Main housing of a static eliminator bar, 10,000 a year, V-0, 0 to 40 °C. Datum: x from mid-length, y from the front face backwards, z from mid-plane to the panel.

- An air manifold enters from the front, 18.4 mm wide behind y 12; its rim, 21.8 mm wide, ends there and stays outside. Its clips, 6 wide and 2 high, start at y 14, x 0 and ±110, and reach z ±9.95.
- A 0.5 mm steel cover wraps the front to y 20.8, outside at z ±11.5.
- Board: x -140 to 10, y 22 to 43.3, z 2.4 to 4. Its plugs reach out over both ends.
- Supply module: x 24 to 120, y 23.5 to 43.5, z ±7.5.
- End caps meet it at x ±166.5, each on 2.2 mm screws at y 25.5 and 43.2, z ±5, entering up to 9 mm.
- Panel at y 31.8: lamps 3 x 1.8 at x -113, -107.7, -102.4, -95; 6.5 mm keys at -83.5, -72.5; display 18.5 x 6.5 at -55. A 0.25 mm film covers the panel, over a 24 x 9 window, 0.5 thick, at the display and a light guide with a 23 x 9 flange, 1.1 thick, at the lamps.
- Service opening x 131.5 to 161.5, for a snap-in hatch that seats at z 8. Its rear hook, 8 wide at x 145, catches at y 42, z -3.
- A mounting rail grips a groove in each side, y 37.5 to 40.5, with its floor at z ±10.2.
- An aluminium heat spreader, 300 x 12 x 1.5, lies on the wall opposite the panel, y 24.1 to 36.1.
- The user's cable needs a tie point.

The manifold, board and module enter from the front, so the case is an inverted U that one long core can form. Injection moulding in PC-ABS V0 gives the insulation, flame class and inside details in one shot.

The sides are about 2 mm thick and step in 0.6 mm below y 21.1, so the steel cover lies flush. That leaves 1.4 mm at the rim. Windows 7 mm long through both sides take the manifold's clips, and the cover hides them.

Four pairs of ribs guide the board with 0.1 mm play on each face at the back wall, which their draft opens to 0.26 mm at y 25, and a flared mouth leads it in. Ribs 0.3 mm off the module's ends locate it.

Bulkheads at x ±156 close the ends behind the screw bosses. Pockets round the bosses take out most of the plastic there. Left solid between each pilot and the side, it would be about 4.5 mm thick, twice the walls, and would sink, so the pockets also reach in between boss and side: at the front bosses from z ±7.2 to ±9.2, leaving only a 1.2 mm web, and at the rear ones from z ±7.2 to ±8.3, leaving only the 2 mm back wall. Out to ±9.2 there, they would thin the wall at the rail's groove from 1.9 to 1 mm. The pilots are 1.86 mm wide and 9.5 mm deep, so a screw that enters 9 mm doesn't bottom. Recesses take the panel's film and windows; the deepest, at the lamps, leaves 0.9 mm of wall. An eye on the back, with a 3 x 3.8 mm opening, takes a cable tie.

CAD program (CadQuery, mm):

```python
"""Case."""

from math import dist, radians, tan
import cadquery as cq

DRAFT = 1
SLOPE = tan(radians(DRAFT))
WALL = 2
PLAY = 0.1
SNAP_PLAY = 0.2
END = 173
HALF = 11.5
BACK = 45.5
COVER_T = 0.5
COVER_EDGE = 21
CAP_PLATE = 6.5
CASE_END = END - CAP_PLATE
RIM, SKIRT = 12, HALF - COVER_T - PLAY
CASE_RIM = RIM + SNAP_PLAY
ROOM_HALF, ROOM_STEP, ROOM_NARROW, ROOM_BACK = 9.5, 36.2, 8.3, BACK - WALL
BULKHEAD_X, BULKHEAD_Y = 156, 19
GROOVE_Y, GROOVE_W, GROOVE_Z, RAIL_Z, RAIL_CHAMFER = 37.5, 3, 10.2, 11.2, 2
SCREW_YS, SCREW_Z, SCREW_D, PILOT_D, PILOT_L = (25.5, 43.2), 5, 2.2, 1.8, 9.5
HATCH_X = (131.5, 161.5)
HATCH_SEAT = 8
HOOK_X = 145
HOOK_W = 8
CATCH_Z = -3
CATCH_YS = (23, 42)
CLIPS, CLIP_W, CLIP_H = (-110, 0, 110), 6, 2
EYE_X, EYE_W, EYE_BACK, EYE_T, EYE_HALF = -130, 6, 51, 1.5, 7.5
RIB, ROOT_R = 1.2, 0.6
FILM_T = 0.25
FILM_R = 0.8
LAMP_R = 0.4
WINDOW_T = 0.5
WINDOW_R = 1
FILM = [(-154.5, 22), (96, 22), (102, 27.5), (129.5, 27.5), (129.5, 36.8), (-161.5, 36.8), (-161.5, 27)]
LABEL = [(99, 22), (129.5, 22), (129.5, 26.2), (103.5, 26.2)]
PANEL_Y = 31.8
LAMPS, LAMP = (-113, -107.7, -102.4, -95), (3, 1.8)
KEYS, KEY_HOLE = (-83.5, -72.5), 6.8
DISPLAY_X, DISPLAY_VIEW = -55, (18.5, 6.5)
WINDOW = (24, 9)
LAMPS_X = (LAMPS[0] + LAMPS[-1]) / 2
LIGHT_FLANGE_T = 1.1
BOARD_X = (-140, 10)
BOARD_Z = 2.4
BOARD_T = 1.6
BOARD_TOP = BOARD_Z + BOARD_T
GUIDES, GUIDE_T, GUIDE_FRONT, GUIDE_LOW = (-118, -90, -41.5, -2), 1.4, 23, -4
PLUG_ROOM = 0.6
MODULE_X, MODULE = 72, (96, 20, 15)
LID_TOP = 14


def mirrored(half):
    """A whole outline from its upper half."""
    return half + [(u, -v) for u, v in reversed(half) if v]


def inset(outline, d):
    """A clockwise outline with every side moved in by d."""
    sides = zip(outline, outline[1:] + outline[:1])
    normals = [((q[1] - p[1]) / dist(p, q), (p[0] - q[0]) / dist(p, q)) for p, q in sides]
    points = []
    for (u, v), (a, b), (c, e) in zip(outline, normals[-1:] + normals[:-1], normals):
        k = d / (1 + a * c + b * e)
        points.append((u + k * (a + c), v + k * (b + e)))
    return points


def across(x, way=1):
    """The plane across the bar at x, with y as its first axis, facing along way."""
    return cq.Workplane(cq.Plane((x, 0, 0), (0, 1, 0), (way, 0, 0)))


def facing(y, way=1):
    """The plane along the bar at y, with x as its first axis, facing along way."""
    return cq.Workplane(cq.Plane((0, y, 0), (1, 0, 0), (0, way, 0)))


def level(z):
    """The level plane at z, facing up."""
    return cq.Workplane("XY", origin=(0, 0, z))


def row(places, v=0):
    return [(u, v) for u in places]


def span(plane, u0, u1, v0, v1):
    """A rectangle between two pairs of limits."""
    return plane.moveTo((u0 + u1) / 2, (v0 + v1) / 2).rect(abs(u1 - u0), abs(v1 - v0))


def rounded(z, places, width, height, r, depth):
    """Blocks with rounded corners in a row along the panel, from z up."""
    return level(z).pushPoints(row(places, PANEL_Y)).rect(width, height).extrude(depth).edges("|Z").fillet(r)


RAIL = [(GROOVE_Y, HALF), (GROOVE_Y + 0.3, GROOVE_Z), (GROOVE_Y + GROOVE_W - 0.3, GROOVE_Z), (GROOVE_Y + GROOVE_W, RAIL_Z),
        (BACK - RAIL_CHAMFER, RAIL_Z), (BACK, RAIL_Z - RAIL_CHAMFER), (BACK + 0.2, 0)]
SCREWS = [(y, z) for y in SCREW_YS for z in (SCREW_Z, -SCREW_Z)]


def case_room():
    """The inside of the case, open toward the front, between two bulkheads"""
    half = ROOM_HALF - (BULKHEAD_Y - RIM) * SLOPE
    room = (
        cq.Workplane("YZ")
        .polyline(mirrored([(RIM, ROOM_HALF), (BULKHEAD_Y, half)])).close()
        .extrude(CASE_END, both=True)
    )
    for y0, y1, z in ((BULKHEAD_Y, ROOM_STEP, half), (ROOM_STEP, ROOM_BACK, ROOM_NARROW)):
        room = room.union(
            facing(y0)
            .rect(2 * (BULKHEAD_X - (y0 - BULKHEAD_Y) * SLOPE), 2 * z)
            .extrude(y1 - y0, taper=DRAFT)
        )
    return room.faces(">Y").edges().fillet(ROOT_R)


case = (
    cq.Workplane("YZ")
    .polyline(mirrored([(CASE_RIM, SKIRT), (COVER_EDGE + PLAY, SKIRT), (COVER_EDGE + 0.2, HALF), *RAIL])).close()
    .extrude(CASE_END, both=True)
    .cut(case_room())
)

# End pockets round the screw bosses; a web ties each front boss to the side, the back wall each rear one
pocket = mirrored([(BULKHEAD_Y + 1.6, 9.2),
                   (SCREW_YS[0] - RIB / 2, 9.2), (SCREW_YS[0] - RIB / 2, SCREW_Z + SCREW_D),
                   (SCREW_YS[0] - SCREW_D, SCREW_Z + SCREW_D), (SCREW_YS[0] - SCREW_D, SCREW_Z - SCREW_D),
                   (SCREW_YS[0] + SCREW_D, SCREW_Z - SCREW_D), (SCREW_YS[0] + SCREW_D, SCREW_Z + SCREW_D),
                   (SCREW_YS[0] + RIB / 2, SCREW_Z + SCREW_D), (SCREW_YS[0] + RIB / 2, 9.2),
                   (ROOM_STEP - 2, 9.2), (GROOVE_Y, ROOM_NARROW), (ROOM_BACK, ROOM_NARROW),
                   (ROOM_BACK, SCREW_Z + SCREW_D), (GROOVE_Y + GROOVE_W, SCREW_Z + SCREW_D),
                   (GROOVE_Y + GROOVE_W, SCREW_Z - SCREW_D), (ROOM_BACK, SCREW_Z - SCREW_D)])
pocket_depth = CASE_END - BULKHEAD_X - 1.6
for way in (1, -1):
    case = case.cut(
        across(way * CASE_END, -way)
        .polyline(pocket).close()
        .workplane(offset=pocket_depth)
        .polyline(inset(pocket, pocket_depth * SLOPE)).close()
        .loft(ruled=True)
    )
    case = case.cut(
        across(way * CASE_END, -way)
        .pushPoints(SCREWS)
        .circle(PILOT_D / 2 + 0.03)
        .extrude(PILOT_L, taper=0.5)
    )

# Guides that hold the board over its whole width, with a lead-in, and at its ends, where they pass under its plugs
guides = facing(ROOM_BACK, -1)
for x in GUIDES:
    guides = span(guides, x - GUIDE_T / 2, x + GUIDE_T / 2, GUIDE_LOW, BOARD_Z - PLAY)
    guides = span(guides, x - GUIDE_T / 2, x + GUIDE_T / 2, BOARD_TOP + PLAY, ROOM_HALF + 0.5)
for x, way in zip(BOARD_X, (-1, 1)):
    guides = span(guides, x + way * 0.3, x + way * (0.3 + GUIDE_T), GUIDE_LOW, BOARD_TOP - PLUG_ROOM)
case = case.union(guides.extrude(ROOM_BACK - GUIDE_FRONT, taper=0.5))
lead_in = (
    across(BOARD_X[0])
    .polyline([(GUIDE_FRONT + u, BOARD_Z + BOARD_T / 2 + v) for u, v in mirrored([(0, 2.2), (2, BOARD_T / 2)])]).close()
    .extrude(BOARD_X[1] - BOARD_X[0])
)
case = case.cut(lead_in)

# Ribs on the back wall: the module's stops, the hatch's catch and its ledge
for x0, x1, z0, z1, height in (*[(MODULE_X + way * (MODULE[0] / 2 + 0.3), MODULE_X + way * (MODULE[0] / 2 + 0.3 + RIB), -5, 5, 4) for way in (1, -1)],
                               (HOOK_X - HOOK_W, HOOK_X + HOOK_W, CATCH_Z, CATCH_Z + RIB, ROOM_BACK - CATCH_YS[1]),
                               (HATCH_X[0], HATCH_X[0] + 1.6, 3, ROOM_HALF, 10)):
    case = case.union(span(facing(ROOM_BACK, -1), x0, x1, z0, z1).extrude(height, taper=DRAFT))

# Eye for a cable tie
eye = span(level(0), EYE_X - EYE_W / 2, EYE_X + EYE_W / 2, BACK - 1, EYE_BACK).extrude(EYE_HALF, taper=DRAFT)
eye_x0, eye_x1 = EYE_X - EYE_W / 2 + EYE_T, EYE_X + EYE_W / 2 - EYE_T
eye_y0, eye_y1 = BACK + 0.2, EYE_BACK - EYE_T
flare = EYE_HALF * SLOPE
eye_hole = span(level(0), eye_x0, eye_x1, eye_y0, eye_y1).workplane(offset=EYE_HALF)
eye_hole = span(eye_hole, eye_x0 - flare, eye_x1 + flare, eye_y0 - flare, eye_y1 + flare).loft(ruled=True)
case = case.union(eye.cut(eye_hole).mirror("XY", union=True))

case = case.cut(span(level(HATCH_SEAT), *HATCH_X, COVER_EDGE + PLAY, BACK + 1).extrude(HALF))

# Panel: recesses and openings
for outline in (FILM, LABEL):
    case = case.cut(
        level(HALF - FILM_T)
        .polyline(outline).close()
        .offset2D(PLAY, "intersection")
        .extrude(FILM_T)
    )
for x, depth in ((LAMPS_X, LIGHT_FLANGE_T), (DISPLAY_X, WINDOW_T)):
    case = case.cut(rounded(HALF - FILM_T - depth, [x], WINDOW[0] + 0.4, WINDOW[1] + 0.4, WINDOW_R, depth))
case = (
    case
    .cut(rounded(HALF - 3, LAMPS, *LAMP, LAMP_R, 3))
    .cut(level(HALF - 3).pushPoints(row(KEYS, PANEL_Y)).circle(KEY_HOLE / 2).extrude(3))
    .cut(rounded(HALF - 3, [DISPLAY_X], *DISPLAY_VIEW, FILM_R, 3))
)

# Windows for the manifold's clips
for x in CLIPS:
    case = case.cut(
        span(level(0), x - CLIP_W / 2 - 0.5, x + CLIP_W / 2 + 0.5, LID_TOP - 0.05, LID_TOP + CLIP_H + 0.5)
        .extrude(HALF, both=True)
    )

result = case
```
